- Right wall of a controller's head. It carries half of head and screen, 16 kg x 9.81 m/s2 / 2 = 78 N.
- Datum: its outer face (x inward), nose front (y), head underside (z).
- The front and roof skin meets it along y/z 44/0, 0/0, 0/53, 68/53, 124/208, 461/208, 473/196, 473/180. The nose's corner is chamfered 15 mm.
- Stack below: M5 bolts, x 11, y 66 and 455.
- Pillars of the gear plate: M4, x 32, y 150 and 392.
- Rear panel: seat at y 473, M4 at x 11, z 14, 90 and 166. Its lower edge is turned in to y 461, from x 22 inward.
- Vent cover outside: air slots from z 42 to 188, back to y 413, forward to y 164 at the bottom and 201 at the top. M3 studs: y 225 and 355, z 34. Its bend needs 1.5 mm at the roof edge, y 192 to 434.
- Earth bolt: M6, y 461, z 33.
- 200 a year.

The stack, the gear pillars and the rear panel each need a flange to bolt to, so wall, foot, rear flange and nose corner are one laser-cut blank of 1.5 mm DC01 with three bends. No brackets have to be welded on. It is powder coated once welded to the skin. The seats of the earth bolt, stack bolts, gear pillars and cover nuts are masked first, as are the threads of the pressed-in nuts: powder insulates, and the earth path runs through them.

- The foot turns in 40 mm because the gear pillars stand 32 mm in. That leaves 8 mm beyond their centres for the pressed-in nuts.
- At the rear the foot narrows to 20 mm, clear of the rear panel's turned-in edge.
- Its M5 holes are 6.4 mm, which leaves 1.4 mm to line the head up on the stack.
- The rear flange, 20 mm wide, holds three M4 nuts for the rear panel.
- The window, 152 mm high with a leaning front edge, is larger than the field of air slots on every side, so it blocks none. The metal round it is the cover's seat.
- The top edge is 1.5 mm lower over 243 mm, for the cover's bend.

The model, in CadQuery:

```python
"""Right cheek. Origin: its outer face, in line with the front of the nose. x points outward, so the part lies at negative x."""

from math import radians, tan
import cadquery as cq

WIDTH, DEPTH = 328, 475
HALF = WIDTH / 2
SHEET, PLATE = 1.5, 2  # the two gauges; each is bent with an inside radius of its thickness
RELIEF = 2 * SHEET + 0.2  # a flange stops this short of a corner
REAR_Y = DEPTH - PLATE  # the seat of the rear panels
CLEAR = {3: 3.4, 4: 4.5, 5: 5.5, 6: 6.6, 8: 9}  # ISO 273 medium
CLINCH_HOLE = {3: 4.2, 4: 5.4, 5: 6.4, 6: 8.7}
FLANGE = 20
PANEL_Y = 50
BOLT_X = 153
STACK_BOLT_Y = (66, 455)
REAR_RETURN = 14
HEAD_H, NOSE_H, NOSE_CHAMFER, REAR_CHAMFER = 208, 53, 15, 12
LEAN, SLOPE_Y = 20, 68
ROOF_Y = SLOPE_Y + (HEAD_H - NOSE_H) * tan(radians(LEAN))
HEAD_FLANGE = 40
HEAD_OPENING_H = 180
HEAD_REAR_SCREW_Z = (14, 90, 166)
COVER_Y = (150, 434)
COVER_Z = 26
COVER_LEAN = 13
COVER_TOP_Y = COVER_Y[0] + (HEAD_H - SHEET - COVER_Z) * tan(radians(COVER_LEAN))
COVER_STUDS = [(y, COVER_Z + 8) for y in (225, 355)]
VENT_Z = 187
LID_L, LID_Y = COVER_Y[1] - COVER_TOP_Y, (COVER_Y[1] + COVER_TOP_Y) / 2
EARTH_BOLT = (461, 33)
GEAR_SCREWS = (264, 242)
GEAR_SCREW_Y = 271


def grid(pitch, at=(0, 0)):
    """The four corners of a hole pattern."""
    return [(at[0] + i * pitch[0] / 2, at[1] + j * pitch[1] / 2) for i in (-1, 1) for j in (-1, 1)]


def bent(start, bend, end, t=SHEET):
    """The section of a sheet bent once to the left: one face runs through the points, and the metal lies on its left."""
    a, b, c = (cq.Vector(*p) for p in (start, bend, end))
    ways = [(b - a).normalized(), (c - b).normalized()]
    left_a, left_c = (cq.Vector(-way.y, way.x, 0) for way in ways)
    inner = b + (left_a + left_c) * (t / (1 + left_a.dot(left_c)))
    return (
        cq.Sketch()
        .polygon([a, b, c, c + left_c * t, inner, a + left_a * t, a])
        .vertices(cq.selectors.NearestToPointSelector(inner.toTuple()))
        .fillet(t)
        .reset()
        .vertices(cq.selectors.NearestToPointSelector(b.toTuple()))
        .fillet(2 * t)
        .reset()
    )


HEAD_OUTLINE = [(REAR_Y, HEAD_OPENING_H), (REAR_Y, HEAD_H - REAR_CHAMFER), (REAR_Y - REAR_CHAMFER, HEAD_H),
                (ROOF_Y, HEAD_H), (SLOPE_Y, NOSE_H)]


def cover_edge(z):
    """y of the vent cover's leaning front edge."""
    return COVER_Y[0] + (z - COVER_Z) * tan(radians(COVER_LEAN))


ear_y, web_y = NOSE_CHAMFER + 3, REAR_Y - RELIEF
sill, lintel = COVER_Z + 14, VENT_Z + 5

web = (
    cq.Workplane("YZ")
    .polyline([(ear_y, 0), (PANEL_Y - 2, 0), (PANEL_Y - 2, RELIEF), (web_y, RELIEF), (web_y, HEAD_OPENING_H),
               *HEAD_OUTLINE, (ear_y, NOSE_H)])
    .close()
    .extrude(-SHEET)
    .edges("|X")
    .edges(">>Z or >>Z[-2]")
    .fillet(2 * SHEET)
)
ear = (
    cq.Workplane("XY")
    .placeSketch(bent((-NOSE_CHAMFER, 0), (0, NOSE_CHAMFER), (0, ear_y)))
    .extrude(NOSE_H)
)
foot = (
    cq.Workplane("XZ", origin=(0, web_y, 0))
    .placeSketch(bent((-HEAD_FLANGE, 0), (0, 0), (0, RELIEF)))
    .extrude(web_y - PANEL_Y)
)
back = (
    cq.Workplane("XY", origin=(0, 0, RELIEF))
    .placeSketch(bent((0, web_y), (0, REAR_Y), (-FLANGE, REAR_Y)))
    .extrude(HEAD_OPENING_H - 2 - RELIEF)
)
cheek = web.union(ear).union(foot).union(back)

window = (
    cq.Workplane("YZ")
    .polyline([(cover_edge(sill) + 6, sill), (COVER_Y[1] - 10, sill), (COVER_Y[1] - 10, lintel),
               (cover_edge(lintel) + 6, lintel)])
    .close()
    .extrude(-SHEET)
    .edges("|X")
    .fillet(3)
)
stud_holes = cq.Workplane("YZ").pushPoints(COVER_STUDS).circle(CLEAR[3] / 2).extrude(-SHEET)
earth_hole = cq.Workplane("YZ").center(*EARTH_BOLT).circle(CLEAR[6] / 2).extrude(-SHEET)
lid_notch = (
    cq.Workplane("YZ")
    .center(LID_Y, HEAD_H)
    .rect(LID_L + 1, 2 * SHEET)  # room for the cover's bend
    .extrude(-SHEET)
)
cheek = cheek.cut(window).cut(stud_holes).cut(earth_hole).cut(lid_notch)

stack_holes = (
    cq.Workplane("XY")
    .pushPoints([(BOLT_X - HALF, y) for y in STACK_BOLT_Y])
    .circle(CLINCH_HOLE[5] / 2)
    .extrude(SHEET)
)
gear_holes = (
    cq.Workplane("XY")
    .pushPoints(grid(GEAR_SCREWS, (-HALF, GEAR_SCREW_Y))[2:])
    .circle(CLINCH_HOLE[4] / 2)
    .extrude(SHEET)
)
rear_notch = (
    cq.Workplane("XY")
    .center(-HEAD_FLANGE, DEPTH)
    .rect(2 * (HEAD_FLANGE - FLANGE), 2 * (REAR_RETURN + PLATE))  # for the rear panel's edge
    .extrude(SHEET)
    .edges("|Z")
    .fillet(2)
)
rear_holes = (
    cq.Workplane("XZ", origin=(0, REAR_Y, 0))
    .pushPoints([(BOLT_X - HALF, z) for z in HEAD_REAR_SCREW_Z])
    .circle(CLINCH_HOLE[4] / 2)
    .extrude(SHEET)
)
cheek = cheek.cut(stack_holes).cut(gear_holes).cut(rear_notch).cut(rear_holes)

result = cheek
```
